On top of each rotor hub, something must keep two folding blades on their posts and come off with a small screwdriver when a blade breaks. The hub's flat top is the datum: its two 2.8 mm posts stand 5 mm either side of the axis with pilot holes for 1.2 × 3.5 mm screws that can bite 3.1 mm deep, the 1.8 mm shaft ends 0.7 mm above it, and the blade eyes below are 5 mm across. Each blade lifts with up to 0.23 N at 10,600 rpm, and 800,000 pieces are needed a year.

It is a lid over two eyes, so its outline follows them: 15 × 5 mm with round ends. At 1 mm thick it leaves 2.5 mm of each screw in its post.

ABS moulds this cheaply, parted on the flat underside, with three pins for the holes. The screw holes are 1.35 mm, so the threads bite only in the posts. The middle hole is 2 mm and clears the shaft.

The shaft's end would stand just below the plate's top. A low ring, 4.2 mm across and 0.3 mm high, surrounds the hole and leaves the end 0.6 mm down. The upper edge is rounded by 0.3 mm, as fingers touch it when the blades are folded.

The model, in build123d:

```python
"""Hub cap. The origin is on the rotor's axis, 5.4 below the hub's flat top, so the cap's underside is at z = 5.4."""

import math
from build123d import *

DRAFT = 1
FINE_DRAFT = 0.6
SMALL_CLEAR = 1.35
HUB_SEAT = 1.8
HUB_TOP = 5.4
HUB_CAP_T = 1
HUB_W = 5
HUB_RING_D, HUB_RING_H = 4.2, 0.3  # round the shaft's end, on the cap
BLADE_PIVOT = 5


def tan(angle):
    return math.tan(math.radians(angle))


def pair(*points):
    """The points, each with its mirror image across x = 0."""
    return [(side * x, y) for x, y in points for side in (1, -1)]


def slab(outlines, z0, z1, taper=DRAFT, mode=Mode.ADD, on=Plane.XY):
    """Extrudes outlines from z0 to z1 on the part being built; they narrow toward z1 by the taper."""
    way, solids = on.z_dir * math.copysign(1, z1 - z0), []
    for face in outlines if isinstance(outlines, list) else outlines.faces():
        with BuildPart() as one:
            extrude(on.offset(z0).from_local_coords(face), abs(z1 - z0), dir=way)
            if taper:
                draft([f for f in one.faces() if abs(f.normal_at().dot(way)) < 0.5], Plane(on.offset(z0).origin, z_dir=way), taper)
        solids += one.solids()
    add(solids, mode=mode)


def pegs(spots, d, z0, z1, taper=FINE_DRAFT, mode=Mode.ADD, on=Plane.XY):
    """Round bosses, d across at z0, that narrow toward z1."""
    planes = [Plane(on.from_local_coords((x, y, z0)), z_dir=on.z_dir * math.copysign(1, z1 - z0)) for x, y in spots]
    high, base = abs(z1 - z0), (Align.CENTER, Align.CENTER, Align.MIN)
    with Locations(*planes):
        if taper:
            Cone(d / 2, d / 2 - high * tan(taper), high, align=base, mode=mode)
        else:
            Cylinder(d / 2, high, align=base, mode=mode)


def holes(spots, d, z0, z1, taper=0, on=Plane.XY):
    pegs(spots, d, z0, z1, taper, Mode.SUBTRACT, on)


def hub_plate(length):
    with BuildSketch() as plate:
        SlotOverall(length, HUB_W)
    return plate.sketch


with BuildPart() as cap:
    slab(hub_plate(2 * BLADE_PIVOT + HUB_W), HUB_TOP, HUB_TOP + HUB_CAP_T, 0)
    fillet(cap.edges().group_by(Axis.Z)[-1], 0.3)
    pegs([(0, 0)], HUB_RING_D, HUB_TOP + HUB_CAP_T, HUB_TOP + HUB_CAP_T + HUB_RING_H, 30)
    holes(pair((BLADE_PIVOT, 0)), SMALL_CLEAR, HUB_TOP, HUB_TOP + HUB_CAP_T)
    holes([(0, 0)], HUB_SEAT + 0.2, HUB_TOP, HUB_TOP + HUB_CAP_T + HUB_RING_H)

result = cap.part
```
